Please design the underside of a bench centrifuge, 10,000 a year. Origin: spin axis at table level, front toward −y.

It closes a housing whose lower edge, at z = 7, is an oval of 87.7 by 93.7 mm inside half-axes, with a flat back 58 mm wide at y = 99.5. The housing's screw bosses end at z = 44, at (±62.6, ±51.4), piloted for 2.9 mm screws. Four rubber feet, 28 mm across and 6 high, go at (±39.4, ±45.3).

On top lie a steel plate of 73 mm radius with a 46 mm central opening and M4 threads at (0, −55), (−52, 12) and (48, 12), and a power supply whose underside is at z = 18.5, with screws at x = 28.25 and 72.75, y = ±34.95. The plate has 8.5 mm holes at (28.25, ±34.95), through which the supply's two inner supports can rise. Screw tips poke up to 0.6 mm through the plate at (−12, 45) and (38, 52). A 1 mm release cord leaves at (58, −60). Cooling air enters here. The machine weighs 1.5 kg, and people lean on it with 50 N.

The feet put the floor's underside at z = 6. It carries only 65 N over four feet, so a 2.3 mm floor moulded in flame-retardant ABS will do. It follows the housing's edge with 0.4 to 0.6 mm of play at the oval.

The housing's bosses end 38 mm above the floor's underside. Hollow posts rise to them, so short 9.5 mm screws enter from below and clamp through 2 mm at the top. Four shorter posts carry the supply at z = 18.5.

Rounded ribs run inward from the rim. They are hollow, which keeps their walls near the floor's thickness, and they are cut short beside the feet.

Air comes in through 22 slots outside the steel plate and 12 under its central opening, each 10 by 2 mm. Shallow pockets, 1.2 mm deep, clear the two screw tips, and a 2.6 mm hole passes the cord. Ribs, posts and slots all lie along one pull, so the mould needs no slides.

The model, in build123d:

```python
"""Base."""

import functools
import math
from build123d import *

WALL, DRAFT = 2.3, 0.6
SKIRT_X = 90
SKIRT_Y = 96
REAR_X = 31
REAR_Y = 101.5
BOSS_D, PILOT, CLEAR = 6.5, 2.3, 3.2  # for 2.9 tapping screws
POST_R, POST_Z = 81, 44
CORD_HOLE = (58, -60)
CORD_HOLE_D = 2.6
BASE_Z, RIB_R, RIB_INSET = 6, 4.2, 8
RIBS = [360 / 32 * (k + 0.5) for k in range(32)]
POSTS = [RIBS[k] for k in (4, 11, 20, 27)]  # a screw stands in place of these ribs
FEET = (41, 139, 221, 319)
CHASSIS_SCREWS = [(0, -55), (-52, 12), (48, 12)]
EARTH = (-12, 45)
CLIP = (38, 52)
SUPPLY_X, SUPPLY_Z, SUPPLY_PITCH = 50.5, 18.5, (44.5, 69.9)
UP = (Align.CENTER, Align.CENTER, Align.MIN)
BASE_TOP = BASE_Z + WALL


def tan(degrees):
    return math.tan(math.radians(degrees))


def oval(bearing, x, y, z=0):
    return Vector(x * math.sin(math.radians(bearing)), -y * math.cos(math.radians(bearing)), z)


POST_PLACES = [Pos(oval(a, POST_R, POST_R)) for a in POSTS]
SUPPLY_SCREWS = [Pos(SUPPLY_X, 0) * p for p in GridLocations(*SUPPLY_PITCH, 2, 2)]


def turned(*points):
    """A solid of revolution about z through the points (r, z); (r, z, radius) rounds that corner."""
    with BuildPart() as body:
        with BuildSketch(Plane.XZ) as profile:
            Polygon(*[p[:2] for p in points], align=None)
            for r, z, radius in [p for p in points if len(p) == 3]:
                fillet(profile.vertices().sort_by_distance((r, z, 0))[0], radius)
        revolve()
    return body.part


def pilot(d, depth):
    """A cored blind hole, from its mouth upward."""
    return turned((0, 0), (d / 2 + 0.05, 0), (d / 2 + 0.05 - depth * tan(DRAFT), depth), (0, depth))


@functools.cache
def rib(radius, length):
    """Half a round-ended bar under the base, from the origin along x."""
    with BuildPart() as body:
        with BuildSketch(), Locations((length / 2, 0)):
            SlotCenterToCenter(length, 2 * radius)
            split(bisect_by=Plane.ZX, keep=Keep.BOTTOM)
        revolve(axis=Axis.X, revolution_arc=180)
    return Pos(0, 0, BASE_Z) * body.part


@functools.cache
def make_base():
    inset, bearings = WALL + 0.6, [a for a in RIBS if a not in POSTS]
    ribs = [(Pos(oval(a, SKIRT_X - RIB_INSET, SKIRT_Y - RIB_INSET)) * Rot(0, 0, a + 90), 14 if min(abs(a - f) for f in FEET) > 15 else 0.5) for a in bearings]
    vents = [Pos(oval(a + RIBS[0], SKIRT_X - 10, SKIRT_Y - 13)) * Rot(0, 0, a + RIBS[0] + 90) for a in bearings if a + 2 * RIBS[0] not in POSTS]
    vents = [v for v in vents if min((v.position - p.position).length for p in SUPPLY_SCREWS) > BOSS_D]
    with BuildPart() as base:
        with BuildSketch(Plane.XY.offset(BASE_Z)):
            Ellipse(SKIRT_X - inset, SKIRT_Y - inset)
            Rectangle(2 * (REAR_X - inset), REAR_Y - inset, align=(Align.CENTER, Align.MIN))
            with Locations(*vents, *PolarLocations(16, 12)):
                SlotOverall(10, 2, mode=Mode.SUBTRACT)
            for length in {n for _, n in ribs}:  # the ribs are hollow, and short beside the feet
                with Locations(*[place * Pos(length / 2, 0) for place, n in ribs if n == length]):
                    SlotCenterToCenter(length, RIB_R, mode=Mode.SUBTRACT)
            with Locations(*CHASSIS_SCREWS):
                Circle(2.25, mode=Mode.SUBTRACT)
            with Locations(CORD_HOLE):
                Circle(CORD_HOLE_D / 2, mode=Mode.SUBTRACT)
        extrude(amount=WALL)
        with Locations((*EARTH, BASE_TOP), (*CLIP, BASE_TOP)):  # room under the screws' tips
            Hole(2.5, 1.2)
        add([place * rib(RIB_R, length) for place, length in ribs])
        add([place * rib(RIB_R / 2, length) for place, length in ribs], mode=Mode.SUBTRACT)
        with Locations(*POST_PLACES):
            add(turned((0, BASE_TOP), (5.5, BASE_TOP), (4.9, POST_Z), (0, POST_Z)))
            add(turned((0, BASE_Z), (3.7, BASE_Z), (3.2, POST_Z - 2), (CLEAR / 2, POST_Z - 2), (CLEAR / 2, POST_Z), (0, POST_Z)), mode=Mode.SUBTRACT)
        with Locations(*[p * Pos(0, 0, BASE_TOP) for p in SUPPLY_SCREWS]):
            Cone(BOSS_D / 2, BOSS_D / 2 - 0.2, SUPPLY_Z - BASE_TOP, align=UP)
            add(Pos(0, 0, SUPPLY_Z - BASE_TOP) * Rot(180, 0, 0) * pilot(PILOT, SUPPLY_Z - BASE_TOP), mode=Mode.SUBTRACT)
    return base.part


result = make_base()
```
